- An on/off knob at the hip of a worn support, turned half a turn by gloveless fingers. Its setting must be plain to see and feel.
- Datum: the hip axis and the outer end face of the hub; outward is positive.
- The hub has an 11 mm bore, 12 mm deep. A sliding pawl crosses it with its top at −7.5 mm.
- A 3 × 8 mm dowel, fixed in the knob 2.5 mm off the axis, must reach down to −11.5 mm to move the pawl.
- The pawl's spring pushes on the dowel with 8.5 N near the on position and up to 20 N on the way to off, and must be able to turn the knob.
- The cover's opening is 32.6 mm across. Its lip lies at +1.7 mm, with a room 35.5 mm across beneath, and its outer face at +10 mm.
- A finger scoop runs into that opening from one side. With the wearer upright, a bar on the cover above the knob means on, and a dot below it off.
- The knob turns with the hub as the wearer walks, and the cover must keep it in.
- Rain and dust must not pass down the bore.
- 1,200 a year.

Even 20 N at 2.5 mm is only 0.05 N m, and near the on position 8.5 N gives 0.02 N m at best, so friction decides whether the spring can turn this knob. I let it run and seal in the hub alone: a 10.94 mm spindle in the 11 mm bore, with a groove for a light O-ring of 1 mm cord. It has 0.3 mm all round to the cover, so the case doesn't drag it off its setting as the leg swings. Even greased, the ring may take 0.01 N m or more, and the spindle rubs too, so the last of the turn to on is close: it must be tried on the first knobs, and a softer ring fitted if they stall there.

A flange 34.4 mm across and 1.2 mm thick lies under the cover's lip and keeps the knob in without a fastener.

The dowel is pressed into an off-centre hole in the spindle's foot. The hole ends below the O-ring's groove, so neither weakens the other.

For the fingers, the 32 mm head is milled down on both sides of a blade 6 mm wide and about 7 mm high. One end narrows to a point, which shows the setting to eye and thumb.

It is turned from 7075 bar first; then the grip is milled and the hole reamed in a jig.

The model, in CadQuery:

```python
"""Switch knob. Turns with the hub and seals against it alone, so that nothing on the case drags it off its setting.

z runs outward along the hip axis; the hub's outer end face is at z = 39.
"""

import math

import cadquery as cq

CASE_T = 49
CONTROL_D = 32
PIN_FIT = 0.02
HUB_TOP = 39
PAWL_D = 7
PAWL_Z = 28
THROW = 2.5
CRANK_PIN_D = 3
KNOB_SPINDLE_D = 11
KNOB_FACE = 42.3
KNOB_GROOVE = (37, 38.4)
KNOB_FLANGE_R = 17.2
KNOB_SEAL = (9, 1, 0.87)
KNOB_FLANGE = (HUB_TOP + 0.1, HUB_TOP + 1.3)


def level(z):
    return cq.Workplane("XY", origin=(0, 0, z))


PAWL_POCKET_FLOOR = -0.7
KNOB_FOOT, KNOB_GROOVE_R, CRANK_PIN_L = PAWL_Z + PAWL_D / 2 + 0.1, KNOB_SPINDLE_D / 2 - KNOB_SEAL[2], 8
CRANK_PIN_Z = PAWL_Z + PAWL_POCKET_FLOOR + 0.2
BLADE_W, BLADE_TIP = 6, 1.5
KNOB = [(KNOB_SPINDLE_D / 2 - 0.33, KNOB_FOOT), (KNOB_SPINDLE_D / 2 - 0.03, KNOB_FOOT + 0.3), (KNOB_SPINDLE_D / 2 - 0.03, KNOB_FLANGE[0]), (KNOB_FLANGE_R, KNOB_FLANGE[0]),
        (KNOB_FLANGE_R, KNOB_FLANGE[1]), (CONTROL_D / 2, KNOB_FLANGE[1]), (CONTROL_D / 2, KNOB_FACE + 0.3)]
KNOB_DOME = ((CONTROL_D / 2) ** 2 + (CASE_T + 0.5 - KNOB[-1][1]) ** 2) / (2 * (CASE_T + 0.5 - KNOB[-1][1]))


def knob_blade():
    """The grip's pointed end shows up the thigh when the assistance is on"""
    end = CONTROL_D / 2 + 1
    return [(end, -BLADE_W / 2), (end, BLADE_W / 2), (-end / 3, BLADE_W / 2),
            (-end, BLADE_TIP / 2), (-end, -BLADE_TIP / 2), (-end / 3, -BLADE_W / 2)]


dome_mid = (CONTROL_D / 4, CASE_T + 0.5 - KNOB_DOME + math.sqrt(KNOB_DOME ** 2 - (CONTROL_D / 4) ** 2))
knob = (
    cq.Workplane("XZ")
    .polyline([(0, CASE_T + 0.5), (0, KNOB_FOOT), *KNOB])
    .threePointArc(dome_mid, (0, CASE_T + 0.5))
    .close()
    .revolve(360, (0, 0), (0, 1))
)
groove = level(KNOB_GROOVE[0]).circle(KNOB_SPINDLE_D).circle(KNOB_GROOVE_R).extrude(KNOB_GROOVE[1] - KNOB_GROOVE[0])
around_blade = level(KNOB_FACE).circle(CONTROL_D).polyline(knob_blade()).close().extrude(10)
crank_pin = (
    level(CRANK_PIN_Z + CRANK_PIN_L + 0.5)
    .center(THROW, 0)
    .circle((CRANK_PIN_D - PIN_FIT) / 2)
    .extrude(-CRANK_PIN_L)
)

result = knob.cut(groove).cut(around_blade).cut(crank_pin)
```
